Each of a carriage's two castors swivels on one upright stem. Heights are from the floor.

- The fork's crown is 8 mm thick, from 34 to 42 mm, with a reamed 8 mm hole. The stem must stay fast in it.
- The leg above holds a plain bush of 8 mm bore from 42 to 54 mm, in which the stem swivels all round. The crown bears on the bush's flange.
- Above the bush is a blind hole 8.5 mm across, ending at 68 mm.
- An M4 set screw enters that hole from the side at 60 mm, its tip 3 mm from the axis. It must keep the castor from dropping out when the carriage is lifted, without braking it.
- On the left castor, an M6 thumb screw through the leg locks the swivel. Its tip is tightened by hand into a cone in the crown's top, 14 mm from the stem's axis, and pushes the fork down.

The wheel trails 22 mm and carries up to 90 N. 1,200 stems a year.

The trailing wheel bends the stem with 90 × 22 = 1,980 N mm. An 8 mm journal then sees 1,980 / 49 = 40 MPa. The left castor's lock screw adds to this: turned by hand with about 0.5 N m, it presses with 500 / (0.2 × 6) = 417 N, which bends the stem with 417 × 14 = 5,840 N mm. Together that gives 7,820 / 49 = 160 MPa, which drawn free-cutting steel still bears without hardening. At 1,200 a year its quick machining is worth having: seat, journal and groove are turned in one chucking.

The lower 7.5 mm is 8.04 mm across and is pressed into the fork. It ends 0.5 mm below the crown's top, so the thicker part never reaches the bush. From there to 66 mm the stem is 7.95 mm and runs free, ending 2 mm short of the hole's end.

A groove 5.5 mm across and 5 mm wide is centred at 60 mm. The screw's tip reaches almost 1 mm into it but stays 0.25 mm off its floor, so it retains and does not clamp there. It runs from 57.5 to 62.5 mm, which gives the 4 mm screw 0.5 mm of play above and below. A groove of 4.2 mm would leave only 0.1 mm each way. The stem's press depth, the flange's thickness and the screw's height can together err by more, and the groove's wall would then rub on the screw and brake the castor. The groove lies above the bush, where the wheel's bending does not reach it. The left castor's lock screw does load it: it pushes fork and stem down until the groove's upper wall hangs on the set screw, up to 4 mm from the axis. That bends the 5.5 mm core with 417 × 4 = 1,670 N mm, or 1,670 / 16.3 = 102 MPa, and the pull adds 417 / 23.8 = 18 MPa. Together that is 120 MPa, less than the journal's 160 MPa, and the same steel bears it.

CAD program (CadQuery, mm):

```python
"""Castor stem."""

import cadquery as cq

RUN, PRESS = 0.05, 0.04  # a shaft lies this much under its bore to run, or over it to be pressed in
LEAD = 0.4  # lead-in chamfer of shaft ends

KEEPER_Z = 60
STEM_D = 8
FORK_TOP = 42
CROWN_Z = 34

press_r = (STEM_D + PRESS) / 2
run_r = (STEM_D - RUN) / 2
seat_top = FORK_TOP - 0.5

# a press seat starts with a taper
stem = (
    cq.Workplane("XZ")
    .polyline(
        [
            (0, CROWN_Z),
            (press_r - LEAD, CROWN_Z),
            (press_r, CROWN_Z + LEAD),
            (press_r, seat_top - 1),
            (run_r, seat_top),
            (run_r, 66 - LEAD),
            (run_r - LEAD, 66),
            (0, 66),
        ]
    )
    .close()
    .revolve(360, (0, 0), (0, 1))
)

# 0.5 of play above and below the M4 keeper screw
groove = (
    cq.Workplane("XY", origin=(0, 0, KEEPER_Z - 2.5))
    .circle(STEM_D)
    .circle(5.5 / 2)
    .extrude(5)
)

result = stem.cut(groove)
```
